Carries the servo that turns a camera head, under a deck of formed plastic whose thickness varies.

1. Datum: the turning axis, in the deck's underside; x along the servo, z up. The deck is 2.0 to 2.2 mm thick, with a 36.5 mm hole on the axis. No screws may go through it.
2. The servo's case is 40 × 20 mm, from x = −30 to +10, with its top at z = −3.5. Above that stand a 13 mm boss, up to z = −1, and on the shaft a 20 mm horn, z = 2 to 4.5, which carries the head's bracket. Its lugs bear at z = −10, with holes at x = −34 and 14, y = ±5, for M3 from below.
3. The head's bracket turns at z = 4.5. Under it lies a ring of 33 × 22 × 2.1 mm, pressed up by a sponge ring of 30 × 22 × 5 mm squeezed by 1.3 mm. The ring may sink by 0.6 mm, then must stop.
4. Pushes on the camera tip the head with 1.33 N m.
5. Room: y = −37 to +29; below z = −3, x = −90 to +20. At x = −86, y = 9 another part's M3 nut and screw end hang down to z = −5.5.
6. 150 a year.

The running gaps are tenths of a millimetre, and the deck's scatter of 0.2 mm would take a third of the ring's 0.6 mm travel. So one piece holds both the servo and the seat of the ring, and the deck has no part in the gap between them.

A 36 mm cup rises through the deck's hole and locates the mount there. Inside, a floor at z = −1.3 gives the sponge its squeeze, and a step at 1.8 stops the ring after 0.6 mm. The rim ends 1.2 mm under the bracket.

Below, a block 10 mm deep surrounds the servo with 0.3 mm of play and takes four M3 inserts. It tapers off along the deck and stiffens it. A 2 mm plate, 98.5 × 56 mm, is the glue face. At 1.33 N m the glue sees about 0.03 MPa, though nylon bonds poorly and the joint wants a test.

With a cup above and ribs below there is no flat side to print on, so it is sintered PA12.

The model, in FreeCAD:

```python
"""Servo mount. Bonded under the shell's deck, which its ribs stiffen. Its cup rises through the deck, locates it there and seats the thrust ring,
so that neither the deck's wall nor the glue line has a part in the pan axis's fits. Its origin lies on that axis, in the bonded face; x runs along the servo."""

import FreeCAD as App
import Part
from FreeCAD import Vector

LEAD_IN = 0.5
WALL = 2
DECK_Z = 116
PAN_SEAL_D, PAN_SEAL_T, PAN_SEAL_SQUEEZE = 30, 5, 1.3
SERVO_L = 40
SERVO_W = 20
SERVO_AXIS = 10
SERVO_TOP = 8
LUG_TOP = 14.5
LUG_HOLES = (48, 10)
PAN_Z = 118.5
THRUST_D = 33
THRUST_T = 2.1
THRUST_TRAVEL = 0.6
CUP_D, CUP_RIM, CUP_HOLE, CUP_PLAY = 36, 1.2, 21, 0.6  # the mount's cup for it; its rim stays so far under the bracket
MOUNT_X, MOUNT_W, MOUNT_T, MOUNT_LAND, MOUNT_RIBS_W = (-72, 18.5), 56, 2, 8, 30  # along the pan servo
SERVO_PLAY, SERVO_HEADROOM = 0.3, 0.5


def grid(length, width, x=0, y=0):
    return [(x + i * length / 2, y + j * width / 2) for i in (-1, 1) for j in (-1, 1)]


def rounded_box(length, width, height, radius, x, top):
    """A box with rounded upright edges, centred on (x, 0), that reaches down from the given top."""
    box = Part.makeBox(length, width, height, Vector(x - length / 2, -width / 2, top - height))
    return box.makeFillet(radius, [e for e in box.Edges if e.BoundBox.ZLength > height / 2])


def cylinder(diameter, bottom, top):
    """A cylinder about the pan axis."""
    return Part.makeCylinder(diameter / 2, top - bottom, Vector(0, 0, bottom))


SERVO_MIDDLE = SERVO_AXIS - SERVO_L / 2
SERVO_HOLES = grid(*LUG_HOLES, SERVO_MIDDLE)
MOUNT_Z = DECK_Z - WALL
MOUNT_H = MOUNT_Z - (PAN_Z - LUG_TOP)
THRUST_Z = PAN_Z - THRUST_T
PAN_SEAL_Z = THRUST_Z - PAN_SEAL_T + PAN_SEAL_SQUEEZE

(far, near), window = MOUNT_X, (SERVO_L + 2 * SERVO_PLAY, SERVO_W + 2 * SERVO_PLAY)
knee = 2 * SERVO_MIDDLE - near
roof, floor, stop, rim = (z - MOUNT_Z for z in (PAN_Z - SERVO_TOP + SERVO_HEADROOM, PAN_SEAL_Z, THRUST_Z - THRUST_TRAVEL, PAN_Z - CUP_RIM))

plate = rounded_box(near + MOUNT_LAND - far, MOUNT_W, MOUNT_T, 5, (far + near + MOUNT_LAND) / 2, 0)

profile = [(near, 0), (far, 0), (far, -MOUNT_T), (knee, -MOUNT_H), (near, -MOUNT_H), (near, 0)]
ribs = Part.Face(Part.makePolygon([Vector(x, -MOUNT_RIBS_W / 2, z) for x, z in profile]))
ribs = ribs.extrude(Vector(0, MOUNT_RIBS_W, 0))

cup = cylinder(CUP_D, roof, rim - LEAD_IN)
lead_in = Part.makeCone(CUP_D / 2, CUP_D / 2 - LEAD_IN, LEAD_IN, Vector(0, 0, rim - LEAD_IN))
mount = plate.fuse(ribs).fuse(cup).fuse(lead_in).removeSplitter()

for bore in (
    cylinder(CUP_HOLE, roof, rim),
    cylinder(PAN_SEAL_D + CUP_PLAY, floor, rim),
    cylinder(THRUST_D + CUP_PLAY, stop, rim),
):
    mount = mount.cut(bore)

mount = mount.cut(rounded_box(*window, MOUNT_H, 1, SERVO_MIDDLE, roof))
mount = mount.cut(rounded_box(knee - far - 6, window[1], MOUNT_H, 3, (far + knee) / 2 + 2, 0))
for x, y in SERVO_HOLES:  # for heat-set inserts M3
    mount = mount.cut(Part.makeCylinder(2, 6, Vector(x, y, -MOUNT_H)))

result = mount.removeSplitter()
Part.show(result)
```
